On a brush mower a 35 mm shaft leaves the chassis wall at 2,570 rpm, and a fixed tube, 42 mm outside and 38 mm inside, keeps grass from winding round it. This part holds that tube on the wall's outer face, concentric with the shaft, using the shaft bearing's own two M14 bolts, which stand 65 mm above and below the shaft's axis and have 28 mm washers. It carries only the tube and the drag of wet grass, but lies in the bearing's clamped joint, outdoors; we need 200 a year.

The bearing bolts are already there, so the flange is a thin plate under their washers and needs no fasteners of its own. I laser cut it from 3 mm S235, which adds little to the bolts' grip and welds readily to a steel tube.

The centre hole is 38 mm, the same as the tube's bore, so the tube's end stands on the plate with a full ring of metal under it. The shaft keeps 1.5 mm of clearance all round. The 15.5 mm bolt holes leave some room to centre the tube before tightening.

The outline is an oval: 30 mm radius round the tube, which leaves 9 mm for the weld, narrowing to 16 mm round each bolt. That fully supports a 28 mm washer.

The model, in build123d:

```python
"""Tube flange."""

from math import acos, atan2, cos, degrees, dist, radians, sin
from build123d import *

M14_HOLE = 15.5
TUBE_WALL = 2
OVAL_BOLTS = 130
SHAFT_TUBE = 42
TUBE_FLANGE = 3
UP = (0, 0, 1)
SIDES, CUTS = (-1, 1), Mode.SUBTRACT


def polar(radius, angle, centre=(0, 0)):
    return centre[0] + radius * cos(radians(angle)), centre[1] + radius * sin(radians(angle))


def tangents(wheels):
    """For each run of a belt that goes anticlockwise round wheels (x, y, radius; negative on its back): the angle of its outward normal."""
    pairs = zip(wheels, wheels[1:] + wheels[:1])
    return [degrees(atan2(b[1] - a[1], b[0] - a[0]) - acos((a[2] - b[2]) / dist(a[:2], b[:2]))) for a, b in pairs]


def loop(wheels, grow=0):
    """That belt's line, starting where it comes onto the first wheel."""
    normals, edges = tangents(wheels), []
    for k, wheel in enumerate(wheels):
        onto, off, following = normals[k - 1], normals[k], wheels[(k + 1) % len(wheels)]
        wrap = (off - onto) % 360 if wheel[2] > 0 else -((onto - off) % 360)
        edges.append(Edge.make_three_point_arc(*[polar(wheel[2] + grow, onto + wrap * f, wheel) for f in (0, 0.5, 1)]))
        edges.append(Edge.make_line(polar(wheel[2] + grow, off, wheel), polar(following[2] + grow, off, following)))
    return Wire(edges)


def hull(circles, plane=Plane.XY):
    """The face that a band round the circles (x, y, radius) encloses."""
    return plane * Face(loop(circles))


def oval(radius, ear, span, plane=Plane.XY):
    """A two-bolt flange, its ears above and below."""
    return hull([(0, 0, radius), (0, span / 2, ear), (0, 0, radius), (0, -span / 2, ear)], plane)


def holes(places, diameter, plane=Plane.XY, reach=(-1, 30)):
    add([Solid.make_cylinder(diameter / 2, reach[1] - reach[0], Plane(plane.from_local_coords((*p, reach[0])), z_dir=plane.z_dir)) for p in places], mode=CUTS)


with BuildPart() as part:
    extrude(oval(30, 16, OVAL_BOLTS), TUBE_FLANGE, dir=UP)
    holes([(0, 0)], SHAFT_TUBE - 2 * TUBE_WALL)
    holes([(0, s * OVAL_BOLTS / 2) for s in SIDES], M14_HOLE)

result = part.part
```
